This is the lower half of a folding table's leg frame: it joins two uprights and stands on two feet.

Datum is the axis of its top run, 386 mm above the floor and level. The frame leans 2 degrees from upright, feet outwards.
- The uprights are 25 mm tubes, welded on from above, 125 mm each side of the middle.
- A basket hooks over the top run between them, up to 110 mm from the middle. Its hooks fit a 25 mm tube.
- The feet are stocked rubber ferrules for 25 mm tube, 30 mm outside, with a 5 mm floor and a 4 mm edge radius.

For steadiness the feet should be at least 420 mm apart. Folded, the frame must fit a 550 mm wide slot. One foot may take 500 N. Floors are often wet. 12,000 a year.

One bent tube gives both feet and the top run with no joint between them. It is S235, 25 mm across to suit ferrules and hooks, bent over a mandrel and coated after welding.

The top run is straight for 280 mm, which covers the uprights at ±125 mm and the hooks. The two bends have a 75 mm radius, three diameters, which keeps a thin wall from creasing. Both have the same radius, so one former serves.

Each bend stops at 87 degrees. The legs then spread by 3 degrees, and the feet stand 462 mm apart at their centres. Over the ferrules that is about 492 mm, inside the slot.

A foot is 106 mm outside its upright, so 500 N gives 53 N m. With a 1.2 mm wall the section modulus is 510 mm³, and the stress 104 MPa against 235. The straight legs are about 310 mm long, cut so that the ferrule's rounded edge meets the floor.

CAD program (FreeCAD, mm):

```python
"""Bow."""

from math import acos, cos, radians, sin
import FreeCAD as App
import Part
from FreeCAD import Vector

TUBE_D, TUBE_WALL, SPLAY = 25, 1.2, 2
BOW_Z = 386
BOW_FLAT = 280
BOW_R = 75
BOW_ANGLE = 87
CAP_D = 30
CAP_FLOOR = 5
CAP_EDGE = 4
BOW_LEAN = radians(90 - BOW_ANGLE)

lean, splay = BOW_LEAN, radians(SPLAY)
tilt = acos(cos(lean) * cos(splay))
end_z = (CAP_FLOOR - CAP_EDGE) * cos(tilt) + (CAP_D / 2 - CAP_EDGE) * sin(tilt) + CAP_EDGE  # the cap's rim is on the floor
leg = ((BOW_Z - end_z) / cos(splay) - BOW_R * (1 - sin(lean))) / cos(lean)

# half of the centre line, from the flat out to the foot
flat_y = BOW_FLAT / 2
half_bend = radians(BOW_ANGLE / 2)
mid_y, mid_z = flat_y + BOW_R * sin(half_bend), -BOW_R * (1 - cos(half_bend))
bend_y, bend_z = flat_y + BOW_R * cos(lean), -BOW_R * (1 - sin(lean))
foot_y, foot_z = bend_y + leg * sin(lean), bend_z - leg * cos(lean)

path = Part.Wire([
    Part.LineSegment(Vector(0, -foot_y, foot_z), Vector(0, -bend_y, bend_z)).toShape(),
    Part.Arc(Vector(0, -bend_y, bend_z), Vector(0, -mid_y, mid_z), Vector(0, -flat_y, 0)).toShape(),
    Part.LineSegment(Vector(0, -flat_y, 0), Vector(0, flat_y, 0)).toShape(),
    Part.Arc(Vector(0, flat_y, 0), Vector(0, mid_y, mid_z), Vector(0, bend_y, bend_z)).toShape(),
    Part.LineSegment(Vector(0, bend_y, bend_z), Vector(0, foot_y, foot_z)).toShape(),
])
d = TUBE_D
wall = TUBE_WALL

foot = Vector(0, -foot_y, foot_z)
normal = Vector(0, sin(lean), cos(lean))
outer = path.makePipeShell([Part.Wire(Part.makeCircle(d / 2, foot, normal))], True, False)
inner = path.makePipeShell([Part.Wire(Part.makeCircle(d / 2 - wall, foot, normal))], True, False)

result = outer.cut(inner)
Part.show(result)
```
